In the air outlet of a diving helmet, a 36 mm rubber disc valve must be kept from folding back too far. The part hangs from the underside of a metal web. Measured down from that face, the valve's top is at 10.5 mm and the head of its centre screw at 8.35 mm. The chamber is 42 mm across. The web has six 9 mm air ports on a 22 mm circle, whose 382 mm² must not be throttled. An M3 screw comes down through the web's centre and projects 6 mm; a toothed washer, 6 mm across and 0.4 mm thick, goes on it first. Sea water reaches the part. Yearly need: 200.

The projecting screw can carry the part by itself, so the guard is also the nut: a disc on a stem, tapped M3 right through. It is turned from free-cutting brass bar in one piece and tumbled, with no plating.

The stem is 7 mm across, which covers the toothed washer and stays 3 mm inside the ports. Its length sets the stop. With 6.5 mm overall, the disc's face hangs 6.9 mm below the web. That lets the valve lift 3.6 mm and clears the screw head by 1.45 mm.

The disc is 30 mm across and 1.5 mm thick. Air passes round it through π/4 × (42² − 30²) = 679 mm², then over its rim through π × 30 × 5.4 = 509 mm². Both exceed the ports. The edge toward the rubber is chamfered 0.5 mm so that it does not cut.

CAD program (FreeCAD, mm):

```python
"""Flapper guard. z = 0 is the disc's face toward the rubber, 6.9 mm below the web; the stem points up to the web."""

import FreeCAD as App
import Part
from FreeCAD import Vector

EDGE = 0.5
M3 = (3, 0.5)
GUARD_D = 30
GUARD_T = 1.5
GUARD_STEM = (7, 6.5)


disc = Part.makeCylinder(GUARD_D / 2, GUARD_T)
bottom_edges = [e for e in disc.Edges if abs(e.CenterOfMass.z) < 1e-6]
disc = disc.makeChamfer(EDGE, bottom_edges)

stem = Part.makeCylinder(GUARD_STEM[0] / 2, GUARD_STEM[1] - GUARD_T, Vector(0, 0, GUARD_T))
hole = Part.makeCylinder(M3[0] / 2, GUARD_STEM[1] + 2, Vector(0, 0, -1))

guard = disc.fuse(stem).cut(hole).removeSplitter()

result = guard
Part.show(result)
```
